A robot arm's turret may turn 180° each way and must then meet a hard stop. A part on the turning drum pushes a slider, which runs onto a rubber buffer at either end of its short travel.

Origin: the turning axis, and the lower edge of a flat on the drum.

- The flat is 258 from the axis, about 160 wide and 41 high. It has two M16 threads at ±64 from its middle, 20 up.
- The slider's nose is 30 wide. Its tip is 302 from the axis and it covers heights from -70 to +30. The slider's wider body begins 344 from the axis. It slides 52 each way from its middle, and the buffer then gives another 25 at full load.
- A ring on the turret overhangs at a height of 45.
- Load: 60 kN sideways from the buffer, in either direction, rarely.
- Apart from the pushing face, everything must pass the nose freely.
- Production: 12 a year.

The shape is a flat bar with a tooth, flame cut from 40 mm S355. The bar is 164 wide and 28 deep. Its corners swing at a radius of 297, which passes 5 mm inside the nose. The tooth is 40 wide and reaches 334 from the axis: 32 mm of overlap with the nose, and 10 mm short of the slider's body.

At full load the slider is 77 off its middle and the tooth leans about 7°, so it pushes with the corner of its tip, about 44 mm above its root: 60 × 0.044 = 2.64 kN m. A section of 40 × 40 has 10,670 mm³, so the stress is 247 MPa; S355 of this thickness yields at 345. Radii of 8 at the root soften the corner.

Two M16 screws hold it, with heads sunk 17 deep so that nothing stands up in the nose's path. If friction gives way, their shear stress is 60,000 / 314 = 191 MPa. Tipping adds about 30 kN to one screw.

The back is milled to sit flat on the drum; the flanks stay flame cut.

The part in CadQuery (millimetres):

```python
"""Swing dog. The origin is the middle of the flat's lower edge, 258 from the turning axis; -Y points away from the axis, and Z up."""

import cadquery as cq

CLEAR = {3: 3.4, 4: 4.5, 5: 5.5, 6: 6.6, 8: 9, 10: 11, 12: 13.5, 14: 15.5, 16: 17.5, 20: 22, 24: 25}

DOG = (164, 28, 40)
DOG_TOOTH = (40, 76)
DOG_SCREW_X = 64
DOG_SCREWS = [(-DOG_SCREW_X, 0), (DOG_SCREW_X, 0)]

bar = (
    cq.Workplane("XY", origin=(0, -DOG[1], 0))
    .box(*DOG, centered=(True, False, False))
    .edges("|Z and <Y")
    .fillet(3)
)

tooth = (
    cq.Workplane("XY", origin=(0, -DOG_TOOTH[1], 0))
    .box(*DOG_TOOTH, DOG[2], centered=(True, False, False))
    .edges("|Z and <Y")
    .fillet(4)
)

# The inner corners between the tooth and the bar
corners = cq.selectors.NearestToPointSelector(
    (-DOG_TOOTH[0] / 2, -DOG[1], DOG[2] / 2)
) + cq.selectors.NearestToPointSelector((DOG_TOOTH[0] / 2, -DOG[1], DOG[2] / 2))

piece = bar.union(tooth).edges(corners).fillet(8)

# Screw holes, sunk from the outer side
result = (
    piece.copyWorkplane(cq.Workplane("XZ", origin=(0, -DOG[1], DOG[2] / 2)))
    .pushPoints(DOG_SCREWS)
    .cboreHole(CLEAR[16], 26, 17)
)
```
